A portable instrument of up to 2.2 kg is set down on concrete and knocked against walls, and its left side needs protection and two feet. Take depth from the case's front face, height from the floor, and distance outward from the flat side. The case is 150 mm deep with 6.5 mm corner radii, and its underside is 14 mm up. The side sheet ends at height 32, and the base's wall below it lies 1.6 mm further in. M3 threads lie behind the side sheet at depth 11 and 130, both at height 43. A third is in a leg of the base at depth 19, height 8.5, whose face is 5.6 mm inside the side. The handle's screw heads stand 8.6 mm out, and a flat wall must not meet them first. The screen folds down ahead of the front: between heights 2 and 39 its rubber guard reaches to 0.5 mm inside the side, and the guard's back is 5.5 mm ahead of the case. The screen can be pushed 3° further in, which brings the guard's back to 0.5 mm ahead of the case at height 8.5. The part may reach a height of 60 mm. It sees rain and sun; 3,000 are needed a year.

Rubber can be bumper and feet in one piece. EPDM stands rain and sun, and compression moulding suits its thick section.

The frame stands 11 mm out, 2.4 mm beyond the handle's screw heads. The piece runs from 7.7 mm ahead of the case to 4 mm behind it and wraps the corners, where knocks are hardest. Its front lip stands 6 mm ahead of the case and there stays outside the side, which leaves a gap of 0.5 mm beside the screen's guard at any angle of the screen. Only behind the case's front face does the rubber reach 1.5 mm inside the side, into the corner's rounding. A lip that reached as far in ahead of the case would overlap the folded screen's guard by 1 mm across and 0.5 mm in depth. With the screen pushed in, the overlap in depth would grow to 5.5 mm at the lip's lower end. Pockets leave a 2.5 mm floor, which lies on the sheet above height 32 and stands at least 1.6 mm off the base below it; they save rubber and let the ribs between them give. All are open outward, along the mould's pull.

The front foot is 20 mm long on the floor. The rear foot is 24 mm long and reaches 10 mm under the case, so that the case stands on it.

The two upper screws have 5 mm shoulders in 5.2 mm holes. The shoulders seat on metal, and the heads squeeze the rubber by a set amount. At the third screw a 9 mm spigot fills the 5.6 mm down to the leg. The top edge is wavy.

The model, in CadQuery:

```python
"""Left bumper."""

import cadquery as cq

DOWN = (0, 0, -1)
BACK = (0, 1, 0)
SHEET = 1.52
WIDTH, DEPTH, PANEL_BEND = 136, 150, 5
SIDE, CORNER = WIDTH / 2, PANEL_BEND + SHEET
INSIDE = SIDE - SHEET - 0.08  # the base's outer face, behind the side sheet; its leg is 4 further in
BUMPER_SCREWS = [(11, 43), (130, 43), (19, 8.5)]
BASE_Z = 14
BUMPER_T, BUMPER_SLAB, BUMPER_BACK, BUMPER_Z, BUMPER_ENDS = 11, 8.5, 2.5, 8.5, (-6, 154)
BUMPER_SCREW, FOOT_SCREW = ((3, 5.5), (5, 2), (7, 2.2)), ((3, 4), (4, 6), (7, 2.2))  # their shoulders clamp past the rubber
BUMPER_WAVE = [(-6, 51), (6, 53), (21, 55.5), (35, 53), (52, 45), (66, 41.5), (80, 44), (98, 50.5), (115, 50), (134, 49), (154, 48.5)]


def peg(point, d, length, way):
    """A round boss or hole from the point along the way."""
    return cq.Workplane(cq.Plane(origin=point, normal=way)).circle(d / 2).extrude(length)


def make_right_bumper():
    """Drawn lying on its back: x runs to the rear, y up, and z = 0 is the side panel."""
    y0, y1 = BUMPER_ENDS
    bumper = (
        cq.Workplane("XY", origin=(0, 0, -6))
        .spline(BUMPER_WAVE)
        .lineTo(y1, BUMPER_Z)
        .lineTo(y0, BUMPER_Z)
        .close()
        .extrude(BUMPER_SLAB + 6)
    )

    # wraps the body's corners; ahead of the case it stays outside the side, clear of the screen's guard
    body = cq.Workplane("XZ").center(DEPTH / 2, -SIDE).rect(DEPTH, WIDTH).extrude(-60).edges("|Y").fillet(CORNER)
    wrap = (
        cq.Workplane("XZ")
        .polyline([(y0, 0), (y0, 5), (y0 + 3.5, BUMPER_SLAB), (y1 - 4, BUMPER_SLAB), (y1, 4), (y1, -6), (DEPTH / 2, -6), (DEPTH / 2, -1.5), (0, -1.5), (0, 0)])
        .close()
        .extrude(-60)
        .cut(body)
    )
    bumper = bumper.intersect(wrap)

    # raised frame
    frame = (
        cq.Workplane("XY", origin=(0, 0, BUMPER_SLAB))
        .spline([(max(min(y, 135), 3), z - 4) for y, z in BUMPER_WAVE[:1] + BUMPER_WAVE[2:-1]])
        .lineTo(134, 14)
        .lineTo(3, 14)
        .close()
        .extrude(BUMPER_T - BUMPER_SLAB)
        .pushPoints(BUMPER_SCREWS)
        .circle(5.8)
        .extrude(BUMPER_T - BUMPER_SLAB)
    )
    bumper = bumper.union(frame)

    # front foot
    front_foot = (
        cq.Workplane("XY")
        .polyline([(4, BUMPER_Z + 1), (8, 0), (28, 0), (32, BUMPER_Z + 1)])
        .close()
        .extrude(BUMPER_SLAB + 1)
    )
    bumper = bumper.union(front_foot)

    # rear foot, on which the base stands
    rear_foot = cq.Workplane("XY", origin=(116, 0, -10)).box(24, BASE_Z, 13, centered=False)
    bumper = bumper.union(rear_foot)

    # corner ribs
    for y, x, low, top in ((y0, 3.5, 5.5, 50.5), (y0 + 1.5, 8, 5.5, 50.5), (0.8, 9.2, 7, 51.5), (137.5, 9.2, 8, 48.5), (143, 9.2, 8, 48), (149, 8.8, 8, 48)):
        bumper = bumper.union(peg((y, low, x), 3.4, top - low, BACK))

    # pockets
    pockets = (
        cq.Workplane("XY", origin=(0, 0, BUMPER_BACK))
        .polyline([(12, 19), (112, 18), (112, 21), (132, 21), (132, 36), (12, 36)])
        .close()
        .spline([(17.5, 48.5), (28, 47.5), (42, 39.5)])
        .lineTo(17.5, 39.5)
        .close()
        .moveTo(7, 27.5)
        .rect(3.5, 16)
        .moveTo(97, 41.5)
        .slot2D(12, 3.5, 8)
        .moveTo(114, 41)
        .slot2D(14, 3.5)
        .pushPoints(BUMPER_SCREWS)
        .circle(3.8)
        .extrude(BUMPER_T)
    )
    bumper = bumper.cut(pockets)

    bumper = bumper.union(peg((*BUMPER_SCREWS[2], 0), 9, SIDE - INSIDE + 4, DOWN))  # reaches the leg of the base
    for (y, z), (shank, shoulder, head) in zip(BUMPER_SCREWS, (BUMPER_SCREW, BUMPER_SCREW, FOOT_SCREW)):
        bumper = bumper.cut(peg((y, z, BUMPER_BACK), shoulder[0] + 0.2, 10, DOWN))
    return bumper.cut(peg((*BUMPER_SCREWS[2], BUMPER_BACK), 7.3, 1, DOWN))


result = make_right_bumper().mirror("XY")
```
